This plate joins the spine and both legs of a load-carrying exoskeleton, behind the wearer's pelvis. The datum is midway between the hip pivots on the rear face, x sideways and y up, in mm.

- 25 mm pivot sleeves are welded in flush with the rear face at (±95, 0) for the hips and (0, 108) for the spine.
- 12 mm spring posts stand at (±40, 88).
- A 22 mm tube is welded across the front at y = 71.
- Moving plates run 1.1 mm behind the rear face. Their 8 mm dowels must be stopped here. The spine's is 55 mm below its pivot and swings 9° each way. Each hip's is 50 mm inboard of its pivot, from 16° above level to 10° below.

Worst case, one leg carries 1,300 N acting 155 mm ahead of the plate. Two a year.

The load bends this plate across its thickness: 1,300 N × 0.155 m is about 200 N·m, entering at one hip. That decides the thickness.

In 8 mm S355, the narrowest section above a hip pivot is about 80 mm wide, less the 8.5 mm dowel slot. Its modulus is about 757 mm³, so the stress is near 264 MPa against a yield of 355.

All features lie in one plane, so the piece is laser cut, with no tooling for two a year. Sleeve holes are 25.2 mm and post holes 12.2 mm, which gives 0.2 mm of play for the welding jig.

The three arc slots are 8.5 mm wide. Their centre lines stop slightly short, so that an 8 mm dowel lands at exactly the angle asked.

The outline follows the pivots, 232 mm wide and 147 mm high. A notch rises between the hips to y = 42 and leaves almost 7 mm under the spine's slot.

CAD program (build123d, mm):

```python
"""Sacrum plate."""

import math
from collections import namedtuple
from build123d import *

X, Y, Z = Vector(1, 0, 0), Vector(0, 1, 0), Vector(0, 0, 1)


def polar(radius, angle):
    return radius * math.cos(math.radians(angle)), radius * math.sin(math.radians(angle))


def both(*half):
    """A row of points or corners, followed by its mirror image in x."""
    return [*half, *((-x, *rest) for x, *rest in reversed(half))]


Tube = namedtuple("Tube", "d wall bend")
SPINE_TUBE = Tube(30, 2, 75)
HIP_TUBE = Tube(30, 2.5, 60)
MAIN_TUBE = Tube(22, 1.5, 44)
MAIN_R = MAIN_TUBE.d / 2
HEAVY = 8
PLATE = 5
SLIP = 0.2  # play of a spigot or tube in a laser-cut hole
Hinge = namedtuple("Hinge", "name pin span thread thread_length head head_height bore bush flange hub outside seat pilot", defaults=[0])  # hub, outside: across the hub and across the seat
LARGE = Hinge("Large", 16, 25, 12, 18, 24, 11, 18, 12, 24, 25, 25, 18)  # ISO 7379 shoulder screw 16 x 25, ISO 3547 bushes 16 x 18 x 12
LONG = LARGE._replace(name="Long", span=40, seat=24, pilot=10)  # ISO 7379 16 x 50: its shoulder goes on into the seat, and takes the tilt off its thread
HIP_HINGE = LONG._replace(name="Hip", span=45, hub=HIP_TUBE.d, seat=35, pilot=15)  # ISO 7379 16 x 60: it bears suit and payload on one leg
SMALL = Hinge("Small", 12, 20, 10, 16, 18, 8, 14, 9, 20, 22, 22, 16)  # ISO 7379 shoulder screw 12 x 20, ISO 3547 bushes 12 x 14 x 9
BUSH_FLANGE = 1
END_PLAY = 0.1
GAP = BUSH_FLANGE + END_PLAY  # between the two plates of a hinge
LARGE_HOLE = LARGE.outside + SLIP
STOP_PIN = 8
STOP_SLOT = 8.5
STOP_RADIUS = 23
THIGH = 430
SHANK = 420
UPPER_ARM = 300
HIP = Vector(0, 65, 894)
LEG = HIP + X * 120
KNEE = LEG - Z * THIGH
ANKLE = KNEE - Z * SHANK
SHOULDER = Vector(300, 135, 1405)
ELBOW = SHOULDER - Z * UPPER_ARM
SACRUM = HIP + Y * 155  # rear face of the sacrum plate
UPPER_BACK = Vector(0, 155, 1470)
SPINE_RISE, HIP_SPREAD, BLADE_SPREAD = 108, 95, 45  # pivots on those plates
THIGH_OUT = 95  # thigh tube from the middle of the leg
KNEE_OUT = THIGH_OUT - MAIN_R - HEAVY - GAP
YOKE_IN, ROOT_BACK, ROOT_UP = 82, 47, 14  # the three shoulder hinges from the shoulder's centre
HEEL_BACK, ROLL_DROP = 101, 20
KNUCKLE_TOP = LONG.hub / 2 + HIP_HINGE.seat  # the rotation seat stands on the flexion hub
KNUCKLE_OUT = LEG.X + THIGH_OUT + MAIN_R + 2 * HEAVY + GAP + HIP_HINGE.outside / 2  # and is welded along the knuckle plate
Motion = namedtuple("Motion", "axis low high left right")
AXES = {
    "side bend": Motion(Y, -9, 9, 0, 0),
    "spine pitch": Motion(X, -6, 8, 0, 0),
    "shoulder lift": Motion(-Y, 0, 12, 0, 0),
    "shoulder flexion": Motion(-X, -25, 75, 11, 4),
    "shoulder abduction": Motion(-Y, -14, 90, 8, 1),  # below 0 the arm hangs plumb under a raised shoulder
    "shoulder rotation": Motion(Z, -25, 50, 20, 15),
    "elbow": Motion(-X, 5, 90, 29, 39),
    "hip abduction": Motion(-Y, -1, 25, -1, -1),  # with both hips on their inward stops the legs still pass each other
    "hip rotation": Motion(Z, -20, 25, -3, 5),
    "hip flexion": Motion(-X, -25, 70, -21, 22),
    "knee": Motion(X, 0, 100, 5, 7),
    "ankle pitch": Motion(-X, -28, 28, 18, -15),
    "ankle roll": Motion(Y, -12, 12, -1, -2),
}
Pivot = namedtuple("Pivot", "at way size stop sense seat_plate hub_plate radius", defaults=[PLATE, PLATE, STOP_RADIUS])
PIVOTS = {
    "side bend": Pivot(SACRUM + Z * SPINE_RISE, Y, LONG, 270, -1, HEAVY, HEAVY, 55),
    "spine pitch": Pivot(Vector(SPINE_TUBE.d / 2 - GAP, 190, 1064), X, LONG, 250, 1, HEAVY, HEAVY, 42),
    "shoulder lift": Pivot(UPPER_BACK + X * BLADE_SPREAD, Y, LONG, 270, 1, HEAVY, HEAVY, 55),
    "shoulder flexion": Pivot(SHOULDER - X * YOKE_IN, -X, LARGE, 200, 1, HEAVY, PLATE),
    "shoulder abduction": Pivot(SHOULDER + Y * ROOT_BACK, Y, LARGE, 240, -1),
    "shoulder rotation": Pivot(SHOULDER + Z * ROOT_UP, Z, LARGE, 270, -1, HEAVY, HEAVY),
    "elbow": Pivot(ELBOW + X * (MAIN_R + HEAVY + GAP), -X, LARGE, 135, 1, PLATE, HEAVY, 32),
    "hip abduction": Pivot(SACRUM + X * HIP_SPREAD, Y, HIP_HINGE, 165, 1, HEAVY, HEAVY, 50),
    "hip rotation": Pivot(HIP + (KNUCKLE_OUT, 0, KNUCKLE_TOP), Z, HIP_HINGE, 270, -1, HEAVY, HEAVY, 26),
    "hip flexion": Pivot(LEG + X * (THIGH_OUT + MAIN_R + HEAVY), X, LONG, 140, 1, HEAVY, HEAVY, 26),
    "knee": Pivot(KNEE + X * KNEE_OUT, X, SMALL, 180, -1, HEAVY, HEAVY, 32),
    "inner knee": Pivot(KNEE - X * KNEE_OUT, -X, SMALL, None, 0),
    "ankle roll": Pivot(ANKLE + (0, HEEL_BACK, -ROLL_DROP), Y, LONG, 90, 1, HEAVY, HEAVY),
}
POST_D = 12
SACRUM_POST = Vector(40, 88)


def outline(*corners):
    """A face whose edge runs anticlockwise round circles (x, y, r); r = 0 is a sharp corner, and a negative r a hollow."""
    if len(corners) == 1:
        return Pos(*corners[0][:2]) * Face(Wire.make_circle(corners[0][2]))
    sides = []
    for (x0, y0, r0), (x1, y1, r1) in zip(corners, corners[1:] + corners[:1]):
        angle = math.atan2(y1 - y0, x1 - x0) - math.acos((r0 - r1) / math.hypot(x1 - x0, y1 - y0))
        out = Vector(math.cos(angle), math.sin(angle))
        sides.append((Vector(x0, y0) + out * r0, Vector(x1, y1) + out * r1))
    edges = []
    for (start, end), (following, _) in zip(sides, sides[1:] + sides[:1]):
        edges.append(Edge.make_line(start, end))
        if (following - end).length > 1e-6:
            edges.append(Edge.make_tangent_arc(end, end - start, following))
    return Face(Wire(edges))


def stop_slot(joint, x=0, y=0, side=1):
    """The arc that the stop dowel of a joint runs along, less its play at each end."""
    pivot, motion = PIVOTS[joint], AXES[joint]
    play = math.degrees((STOP_SLOT - STOP_PIN) / 2 / pivot.radius)
    spots = [polar(pivot.radius, pivot.stop + pivot.sense * angle) for angle in (motion.low + play, (motion.low + motion.high) / 2, motion.high - play)]
    return Edge.make_three_point_arc(*[(side * (x + u), y + v) for u, v in spots])


def plate(thick, corners, holes=(), slots=(), windows=()):
    """A flat piece about z = 0, with holes (x, y, d), stop slots and windows."""
    with BuildPart() as flat:
        with BuildSketch():
            add(outline(*corners))
            for window in windows:
                add(outline(*window), mode=Mode.SUBTRACT)
            for arc in slots:
                SlotArc(arc, STOP_SLOT, mode=Mode.SUBTRACT)
            for x, y, d in holes:
                with Locations((x, y)):
                    Circle(d / 2, mode=Mode.SUBTRACT)
        extrude(amount=thick / 2, both=True)
    return flat.part


def drilled(points, d):
    return [(x, y, d) for x, y in points]


holes = drilled([*both((HIP_SPREAD, 0)), (0, SPINE_RISE)], LARGE_HOLE) + both((SACRUM_POST.X, SACRUM_POST.Y, POST_D + SLIP))
slots = [stop_slot("side bend", 0, SPINE_RISE), *(stop_slot("hip abduction", HIP_SPREAD, 0, side) for side in (1, -1))]

result = plate(HEAVY, both((19, 26, -16), (46, -9, 11), (HIP_SPREAD, 0, 21), (100, 70, 8), (8, SPINE_RISE - 2, 20)), holes, slots)
```
